The hood closes the nose of a crop-spraying drone over its electronics. Positions are in mm from the ground under the aircraft's middle: x across, y toward the tail, z up.

- Meets the frame's rim, which runs from (0, -364, 706) through (±114, -324, 699) down to z = 639 at y = -205, then level. The frame's sides are at x = ±180 as far forward as y = -150. From there they close in by 22° toward the nose's corners, and pass x = ±158 at y = -205.
- Held by 3.5 mm screws from above on four posts: (±143, -127, 660) and (±127, -228, 682).
- Clears a satellite antenna, 54 across, centred at (0, -215), top at z = 748. Its signal must get through.
- The tank's front face is 352 wide, starts at y = -84, z = 622 and leans forward 33° from upright. The tank lifts straight up.
- Liquid running down that face must go into the tank opening. The opening's front wall ends at z = 619, y = -84, between lids at x = ±121. The lids' tops are at z = 622, and their front edges at y = -100.
- Sun, chemical mist, rinsing, rotor wash; 2,000 a year.

A cover that must pass satellite signals can't be metal, and this one lives in the sun. I mould it in ASA, which weathers well, with 2.5 mm walls.

Flat facets rise from the nose toward the tank and clear the antenna. Every outer face of the shell looks upward by at least 5°, or by 1° on a low facet at each side, so it leaves a plain two-part mould. The back runs parallel to the tank's leaning face, 3 mm away, and the tank can still lift out.

The frame's rim dips while its sides close in. Side facets that ran straight from the hood's foot to the nose's corners would hang outside it, by 15 mm at y = -205. That would leave a slot up to 11 mm wide, open from below to mist and rotor wash. So each side has a further facet through (±159, -205, 639), which stands on the rim. It's turned in by 21°, 1° less than the frame's side, because that spreads a little toward the nose's higher rim. It's at most 24 mm high, so 1° of draft is enough there.

At the foot of the gap between hood and tank, liquid would drip onto the electronics. An apron therefore continues the back wall down and then rearward, 0.3 mm above the opening's front wall, and ends at its edge. It's 240 mm wide at the foot, so it fits between the lids.

That leaves 56 mm of the tank's face on each side. What runs down there lands on a lid. If the hood's back wall ended level with the rim, 17 mm above the lid, this liquid could run forward over the lid's front edge into the frame. So the back wall is also carried down over the lids, to z = 624 and out to x = ±175. A strip of closed-cell foam, 3 mm thick and 4 mm wide, is glued under this edge from the apron to the frame's sides. It's squeezed to 2 mm on the lid, so that nothing creeps forward beneath the wall. A 5 mm pad of the same foam on each end of the wall fills the corner behind the frame's rim, which would otherwise stay open by up to 3 mm. The lids are level, so some of the liquid runs off over the frame's side. That part misses the opening, but it falls clear of the electronics.

The screws sit in sunk, tapered wells whose 2.5 mm floors rest on the posts. Inside corners are rounded to 1.2 mm, and those at the wells' floors to 0.6 mm.

The part in CadQuery (millimetres):

```python
"""Hood."""

import math
import cadquery as cq

COVER_WALL = 2.5
DRAFT = 1
COVER_ROUND = 1.2
TIGHT_ROUND = 0.6
FRAME_HALF = 180
DECK_Z = 622
FRONT_RIM_Z = 639
OPENING = (121, 84)  # half sizes of the tank opening
LID_T = 3
LID_PLAY = 0.3
NOSE_TIP = (0, -364, 706)
NOSE_CORNER = (114, -324, 699)
RIM_KNEE_Y = -205
HOOD_FOOT, HOOD_SHOULDER, HOOD_RIDGE = (FRAME_HALF, -150, FRONT_RIM_Z), (107, -170, 753), (0, -183, 777)
HOOD_CREASE, APRON_HALF = 2.2, 120  # the apron sheds what runs down in front of the tank into the opening
HOOD_KNEE_X, HOOD_SWEEP = 159, 21  # a low facet on each side follows the frame's rim to the nose
LID_WALL_HALF, LID_WALL_Z = 175, DECK_Z + 2  # over the lids the back wall ends on a strip of closed-cell foam, 3 thick when free
LEG_Y, LEG_TOP_X = 127, 143
HOOD_POSTS = [(s * x, y, z) for x, y, z in ((LEG_TOP_X, -LEG_Y, 660), (127, -228, 682)) for s in (-1, 1)]
SCREW_CLEAR = 3.9
TANK_FRONT = -84
TANK_LEAN = 33


def sin(a):
    return math.sin(math.radians(a))


def cos(a):
    return math.cos(math.radians(a))


def tan(a):
    return math.tan(math.radians(a))


def rod(d, z0, z1, draft, at):
    """A round solid along z, d across at z0, that narrows by its draft toward z1."""
    length = z1 - z0
    cone = cq.Solid.makeCone(d / 2, d / 2 - length * tan(draft), length, cq.Vector(*at, z0), cq.Vector(0, 0, 1))
    return cq.Workplane(obj=cone)


def pocket(d, z0, z1, draft, corner, at):
    """A rod whose edge at z0 is rounded: the core of a blind hole."""
    return rod(d, z0, z1, draft, at).faces("<Z").edges().fillet(corner)


def wall_at(point, heading, lean):
    """A facet through the point that faces the heading, and looks up by lean."""
    return cq.Plane(cq.Vector(point), None, cq.Vector(cos(heading) * cos(lean), sin(heading) * cos(lean), sin(lean)))


def facet(a, b, c):
    """A facet through three corners, anticlockwise as seen from outside."""
    a, b, c = cq.Vector(a), cq.Vector(b), cq.Vector(c)
    return cq.Plane(a, None, (b - a).cross(c - a))


def level(z, way):
    return cq.Plane(cq.Vector(0, 0, z), None, cq.Vector(0, 0, way))


def offset(plane, distance):
    """The plane moved along its normal."""
    return cq.Plane(plane.origin + plane.zDir * distance, None, plane.zDir)


def flipped(plane):
    """The same plane, facing the other way."""
    return cq.Plane(plane.origin, None, plane.zDir * -1)


def faceted(facets, inset=0):
    """A block trimmed by the facets, each set in by inset, and by their mirror images across x = 0."""
    block = cq.Workplane("XY").box(2000, 2000, 2000)
    for plane in facets:
        o, n = plane.origin, plane.zDir
        for s in (1, -1) if abs(n.x) > 1e-6 else (1,):
            side = cq.Plane(cq.Vector(s * o.x, o.y, o.z), None, cq.Vector(s * n.x, n.y, n.z))
            block = block.cut(cq.Workplane(offset(side, -inset)).rect(6000, 6000).extrude(4000))
    return block


def inside_corners(part, turn=10):
    """The edges at which two faces meet in a notch, and turn by more than so many degrees."""
    shape = part.val()

    def is_notch(edge):
        middle = edge.positionAt(0.5)
        normals = [face.normalAt(middle) for face in edge.ancestors(shape, "Face").Faces()]
        if len(normals) < 2:
            return False
        a, b = normals[:2]
        # a step over one face and away from the other ends in material only in a notch
        return a.getAngle(b) > math.radians(turn) and shape.isInside(middle + (a - b).normalized() * 0.1)

    # rounds that meet are blended in this order
    return part.edges().filter(is_notch).sort(lambda edge: [round(v, 2) for v in edge.positionAt(0.5).toTuple()])


LID_Z = DECK_Z - LID_T
HOOD_RIM = [(-500, NOSE_TIP[2]), NOSE_TIP[1:], NOSE_CORNER[1:], (RIM_KNEE_Y, FRONT_RIM_Z), (0, FRONT_RIM_Z)]


def across(profile, top):
    """All that lies between a side profile (y, z) and the level top."""
    points = [*profile, (profile[-1][0], top), (profile[0][0], top)]
    return cq.Workplane("YZ").polyline(points).close().extrude(500, both=True)


def crease(a, b):
    """A facet through the line where two others meet, halfway between them."""
    normal = a.zDir + b.zDir
    reach = a.origin.dot(a.zDir) + b.origin.dot(b.zDir)
    return cq.Plane(normal * (reach / normal.dot(normal)), None, normal)


TANK_FACE = wall_at((0, TANK_FRONT, DECK_Z), -90, -TANK_LEAN)
HOOD_ROOF = offset(facet(NOSE_TIP, (*NOSE_CORNER[:2], NOSE_CORNER[2] + 3), HOOD_RIDGE), 2)
HOOD_SIDE = offset(facet(NOSE_CORNER, HOOD_FOOT, HOOD_SHOULDER), 2)
HOOD_BACK = flipped(offset(TANK_FACE, 3))
HOOD_FACETS = [level(600, -1), HOOD_ROOF, HOOD_SIDE, offset(crease(HOOD_ROOF, HOOD_SIDE), -HOOD_CREASE),
               offset(wall_at(NOSE_TIP, -70.7, 5), 1), wall_at((FRAME_HALF + 0.2, 0, FRONT_RIM_Z), 0, 5),
               wall_at((HOOD_KNEE_X, RIM_KNEE_Y, FRONT_RIM_Z), -HOOD_SWEEP, DRAFT), HOOD_BACK]
SCREW_WELL = 8.5


def cover_shell(body, rim, posts):
    """A thin cover over its rim, with a sunk well for each screw."""
    wells = cq.Workplane("XY")
    for x, y, z in posts:
        wells = wells.add(rod(SCREW_WELL + 4, z, z + 70, -DRAFT, (x, y)))
    wells = wells.combine().intersect(body(COVER_WALL / 2))

    cover = (
        body(0)
        .cut(body(COVER_WALL))
        .cut(across(rim, 500).translate((0, 0, -COVER_WALL)))  # short of the rim, so that the rounds run out through it
        .union(wells)
    )
    cover = inside_corners(cover, 17).fillet(COVER_ROUND)  # not at the rim's bend by the nose, which turns less and is cut away
    cover = cover.cut(across(rim, 500))
    for x, y, z in posts:
        cover = cover.cut(pocket(SCREW_WELL, z + COVER_WALL, z + 70, -DRAFT, TIGHT_ROUND, (x, y)))
        cover = cover.cut(cq.Workplane("XY", origin=(x, y, z)).circle(SCREW_CLEAR / 2).extrude(COVER_WALL))
    return cover


def hood_body(inset):
    return faceted(HOOD_FACETS, inset)


def over_apron(depth):
    """What lies over the apron's face and foot, and so deep into them."""
    return faceted([flipped(offset(HOOD_BACK, -depth)), level(LID_Z + LID_PLAY + COVER_WALL - depth, -1), level(FRONT_RIM_Z, 1),
                    wall_at((APRON_HALF, 0, LID_Z), 0, -5), wall_at((0, -OPENING[1], 0), 90, 0)])


def lid_wall():
    """The back wall's lower part, which keeps what lands on the lids from running forward."""
    return faceted([HOOD_BACK, flipped(offset(HOOD_BACK, -COVER_WALL)), level(LID_WALL_Z, -1), level(FRONT_RIM_Z, 1),
                    wall_at((LID_WALL_HALF, 0, LID_WALL_Z), 0, -DRAFT)])


apron = over_apron(COVER_WALL).cut(over_apron(0)).union(lid_wall())
apron = inside_corners(apron).fillet(COVER_ROUND)
hood = cover_shell(hood_body, HOOD_RIM, HOOD_POSTS).union(apron)

result = hood
```
